In the welded frame of a patrol robot, a short member ties the outer side plate to an inner plate beside the battery bay, and holds up the belly plate with the battery.

Distances are from the side plate's inner face.
- The inner plate lies from 106 to 110 mm. It has a notch for the member, 25.3 mm wide and 25.15 mm high, open at the plate's lower edge; the member's underside is flush with that edge. Both plates are 4 mm S235.
- The battery bay begins at 110 mm and must stay free.
- The 3 mm belly plate lies against the underside. Two M6 screws come up through it on the member's centreline, at 16 and 94 mm. Nobody can reach their far ends.
- Load: the 17.5 kg battery at 3 g over kerbs, shared by four members, is about 130 N each.
- Road spray reaches it.
- 480 a year.

The notch sets the outside, so this is a standard 25 mm square tube, sawn to 110 mm. It goes up into the notch with 0.15 mm at each side and above, butts on the side plate and ends flush with the inner plate's far face, clear of the battery. S235 welds to the plates without special care.

The load hardly matters: 130 N in the middle of 110 mm gives 3.6 Nm, or 2 MPa in this section. The 3 mm wall is there for the weld to 4 mm plate and to give the rivet nuts a grip.

Since the screws' far ends can't be reached, two 9 mm holes, 78 mm apart, take M6 rivet nuts. They go through the lower wall only, which leaves the upper wall whole.

CAD program (CadQuery, mm):

```python
"""Stub tube. Ties an inner plate to its side plate, and leaves the battery's way down free.
Drawn upside down, with the belly plate's side at +z; x runs along the tube from its middle, and the side plate is at x = 55."""

import cadquery as cq

TUBE = 25
TUBE_WALL = 3
SIDE_X = 231
INNER_X = 121
STUB_X = (SIDE_X + INNER_X) / 2
STUB_HOLES = 78
RIVET_NUT_D = 9
SIDES = (1, -1)


def rounded_bar(width, radius):
    """A square bar along x, as long as the tube, with rounded corners."""
    return cq.Workplane("XY").box(2 * (SIDE_X - STUB_X), width, width).edges("|X").fillet(radius)


tube = rounded_bar(TUBE, TUBE_WALL + 1).cut(rounded_bar(TUBE - 2 * TUBE_WALL, 1))
tube = (
    tube.faces(">Z")
    .workplane(origin=(0, 0, 0))
    .pushPoints([(side * STUB_HOLES / 2, 0) for side in SIDES])
    .circle(RIVET_NUT_D / 2)
    .cutBlind(-5)
)

result = tube
```
